We need the stiffening rib for the feet of a free-standing weight rack. Each foot is a 5 mm steel plate standing against the frame, bent outward at the floor into a sole. Take the inner corner of that bend as datum; its inner radius is 5 mm. The sole reaches 115 mm out and narrows from 180 mm at the bend to 100 mm at its end. It has a 13.5 mm anchor hole on the centre line, 95 mm out.

Two ribs stand on the sole, 32.5 mm either side of the centre line, welded to sole and plate. Bolts with 24 mm washers sit 60 mm either side of the centre line, 25 mm up, and need a socket. Another sits on the centre line, 100 mm up.

Worst case: 3.4 kN on the sole's outer edge, shared by the two ribs. Indoor use. 8,000 a year.

Unribbed, the sole would bend at its root: 3,400 × 115 / 750 = 521 MPa, far over the 235 MPa of mild steel. So the rib must run well out along it.

I make it a triangle of 5 mm S235, 95 mm along the sole and 65 mm up the plate. It ends 20 mm short of the sole's edge, where the sole alone, less the anchor hole, sees 3,400 × 20 / 421 = 162 MPa.

The inner corner is clipped by 8 mm to clear the bend. Both tips are 5 mm blunt, since a sharp point would burn away in welding. A 25 mm hole pierces the rib 28 mm out and 19 mm up. At that section the rib alone carries about 125 MPa. The side washers stay 13 mm clear of its face.

It is laser-cut, deburred, MIG-welded and powder-coated with the foot.

The part in FreeCAD (millimetres):

```python
"""Foot rib."""

import FreeCAD as App
import Part
from FreeCAD import Vector

PLATE = 5
RIB_TIP, RIB_CLIP = 5, 8                # blunt tips of a rib; its clipped corner clears a bend or a bead
FOOT_RIB_L = 95
FOOT_RIB_H = 65
FOOT_RIB_HOLE = 25
FOOT_RIB_HOLE_AT = (28, 19)


def rib(length, height, thickness, clip=RIB_CLIP):
    """A triangular rib, with its clipped corner at the origin."""
    points = [(clip, 0), (length, 0), (length, RIB_TIP), (RIB_TIP, height), (0, height), (0, clip), (clip, 0)]
    outline = Part.makePolygon([Vector(x, y, -thickness / 2) for x, y in points])
    return Part.Face(outline).extrude(Vector(0, 0, thickness))


hole = Part.makeCylinder(FOOT_RIB_HOLE / 2, 2 * PLATE, Vector(*FOOT_RIB_HOLE_AT, -PLATE))
result = rib(FOOT_RIB_L, FOOT_RIB_H, PLATE).cut(hole)
Part.show(result)
```
